The rear of a double-insulated hand tool needs a cover that the motor can breathe through. Positions run back from its joint with the housing, which is 66 mm across there with a 60.6 mm spigot inside. At 90 mm a frame ends in two posts, 14 mm either side of the axis, for 3.9 mm tapping screws. A rubber cord guard, with a 15.5 mm flange 3.5 mm thick and a 12 mm neck, is trapped against the frame's end. Loose parts must be kept in place: two brush holders at 21 mm, whose heads reach 26 mm from the axis on opposite sides; a switch at 44 to 60 mm, its top 15.3 mm from the axis; and over the switch's middle a sliding link, 10 mm wide, its top 18.2 mm from the axis. The motor needs about 300 mm² of inlet. It is handled, dropped and dusty; 2,000 a year.

It insulates, covers and retains, so one moulding in flame-retardant PA6-GF30 does the work of several brackets. Walls are 2.5 mm. The outline narrows all the way from 66 to 44 mm, so the core pulls out towards the joint.

Five thin ribs inside reach down to the loose parts: two to the switch, one to the link and one to each brush holder. Closing the cap keeps them all in, and taking it off frees the brushes. Their front corners are chamfered so that they ride over the parts.

Two screws from behind, in sunk pockets, hold it to the frame's posts. The rear wall starts 3.5 mm behind the posts and traps the guard's flange.

Air enters by two slots on each of two sides, 22 × 2.4 mm, and six in the rear, 7 × 2.4 mm. Together they give 300 mm², and none is wide enough for a finger.

The model, in FreeCAD:

```python
"""Rear cap. z runs back along the motor's axis; the joint with the housing is at z = 122 (SEAM)."""

import math
import FreeCAD as App
import Part
from FreeCAD import Vector

CLEAR = {3: 3.4, 4: 4.5, 5: 5.5}
WALL, DRAFT = 2.5, 1
BRUSH_Z = 143
COMMUTATOR = (134.5, 147.5)
SOCKET_TOP = 24
CREEPAGE = 8.5
REAR_BEARING = (COMMUTATOR[1] + CREEPAGE, COMMUTATOR[1] + CREEPAGE + 6)
SEAM = 122
SEAM_R = 33
BOSS_END = REAR_BEARING[1] + 4
FRAME_END = 212
SWITCH = (14, 18, 16)
SWITCH_Z = BOSS_END + 0.4 + SWITCH[2] / 2
POST_Y = 14
CAP_WAIST, CAP_END, CAP_R, CAP_EDGE = (29.3, 170), 218, 22, 3.5
VENT, VENT_W, VENT_Y, RIB_Y = (184, 206), 2.4, 3.2, 7.5
GUARD_D = (12, 11)
TRAVEL = 5
LINK_TAIL_H = (16, 18.2)
LINK_HOOK = BOSS_END + 19


def middle(pair):
    return sum(pair) / 2


def span(pair):
    return pair[1] - pair[0]


def rod(d, z0, z1, at, draft):
    """A round from z0, where it has the diameter d, to z1; it narrows by the draft on the way."""
    end_r = d / 2 - (z1 - z0) * math.tan(math.radians(draft))
    return Part.makeCone(d / 2, end_r, z1 - z0, Vector(*at, z0))


def rectangle(x, y, z, length, width):
    """A level rectangular wire around (x, y, z)."""
    dx, dy = length / 2, width / 2
    return Part.makePolygon(
        [
            Vector(x - dx, y - dy, z),
            Vector(x + dx, y - dy, z),
            Vector(x + dx, y + dy, z),
            Vector(x - dx, y + dy, z),
            Vector(x - dx, y - dy, z),
        ]
    )


def slot(length, width):
    """The face of a slot along x, around the origin."""
    r = width / 2
    x = length / 2 - r
    outline = [
        Part.LineSegment(Vector(-x, -r, 0), Vector(x, -r, 0)),
        Part.Arc(Vector(x, -r, 0), Vector(x + r, 0, 0), Vector(x, r, 0)),
        Part.LineSegment(Vector(x, r, 0), Vector(-x, r, 0)),
        Part.Arc(Vector(-x, r, 0), Vector(-x - r, 0, 0), Vector(-x, -r, 0)),
    ]
    return Part.Face(Part.Wire([curve.toShape() for curve in outline]))


def cap_body(inset=0):
    rim = Vector(SEAM_R - inset, 0, SEAM)
    waist = Vector(CAP_WAIST[0] - inset, 0, CAP_WAIST[1])
    end = Vector(CAP_R - inset, 0, CAP_END - inset)
    side = Part.Arc(rim, waist, end).toShape().Curve

    # the rounded edge is tangent to the side and to the flat end
    edge_r = CAP_EDGE - inset
    z = end.z - edge_r
    x = side.Center.x + math.sqrt((side.Radius - edge_r) ** 2 - (z - side.Center.z) ** 2)
    centre = Vector(x, 0, z)
    up = Vector(0, 0, 1)
    out = (centre - side.Center).normalize()
    between = (out + up).normalize()
    edge_start, edge_end = centre + out * edge_r, centre + up * edge_r

    half = [
        Part.Arc(rim, waist, edge_start),
        Part.Arc(edge_start, centre + between * edge_r, edge_end),
        Part.LineSegment(edge_end, Vector(0, 0, end.z)),
        Part.LineSegment(Vector(0, 0, end.z), Vector(0, 0, SEAM)),
        Part.LineSegment(Vector(0, 0, SEAM), rim),
    ]
    face = Part.Face(Part.Wire([curve.toShape() for curve in half]))
    return face.revolve(Vector(0, 0, 0), Vector(0, 0, 1), 360)


def cap_vents():
    upright = slot(span(VENT), VENT_W).rotated(Vector(0, 0, 0), Vector(0, 1, 0), 90)
    return [
        upright.translated(Vector(-60, y, middle(VENT))).extrude(Vector(120, 0, 0))
        for y in (-VENT_Y, VENT_Y)
    ]


def cap_ribs():
    """They keep the switch in its cradle, the link on its plunger and the brush holders in their sockets."""
    switch = (WALL / 2 + SWITCH[0], SWITCH_Z + SWITCH[2] / 2, SWITCH_Z - 7)
    holder = (SOCKET_TOP + 2, BRUSH_Z + 4, BRUSH_Z - 7)
    link, ribs = (LINK_TAIL_H[1] + 0.3, LINK_HOOK + 3 + TRAVEL, SWITCH_Z - 7), []
    for turn, beside, (height, touches, front) in (
        (180, RIB_Y, switch),
        (180, -RIB_Y, switch),
        (180, 0, link),
        (90, 3.5, holder),
        (270, -3.5, holder),
    ):
        length = CAP_END - front
        growth = 2 * length * math.tan(math.radians(0.55))
        x = height + 0.01 * (touches - front) + 10
        rib = Part.makeLoft(
            [
                rectangle(x, beside, front, 20, 1),
                rectangle(x, beside, CAP_END, 20 + growth, 1 + growth),
            ],
            True,
        )
        front_face = min(rib.Faces, key=lambda face: face.CenterOfMass.z)
        inner_edge = min(front_face.Edges, key=lambda edge: edge.CenterOfMass.x)
        rib = rib.makeChamfer(2.5, [inner_edge])
        ribs.append(rib.rotated(Vector(0, 0, 0), Vector(0, 0, 1), turn))
    return ribs


posts = [(0, -POST_Y), (0, POST_Y)]

cavity = cap_body(WALL)
for rib in cap_ribs():
    cavity = cavity.cut(rib)

cap = cap_body().cut(cavity)
for vent in cap_vents():
    cap = cap.cut(vent)
for at in posts:
    cap = cap.fuse(rod(11.8, FRAME_END, CAP_END - 2, at, -DRAFT))
for at in posts:
    cap = cap.cut(rod(7.8, FRAME_END + WALL, CAP_END, at, -2))
for at in posts:
    cap = cap.cut(Part.makeCylinder(CLEAR[4] / 2, 5, Vector(*at, FRAME_END)))

# the guard's hole, and more air inlets
cap = cap.cut(Part.makeCylinder(GUARD_D[0] / 2, WALL, Vector(0, 0, CAP_END - WALL)))
for x in (-27 / 2, 27 / 2):
    for y in (-2 * VENT_W, 0, 2 * VENT_W):
        inlet = slot(7, VENT_W).translated(Vector(x, y, CAP_END - WALL))
        cap = cap.cut(inlet.extrude(Vector(0, 0, WALL)))

result = cap
Part.show(result)
```
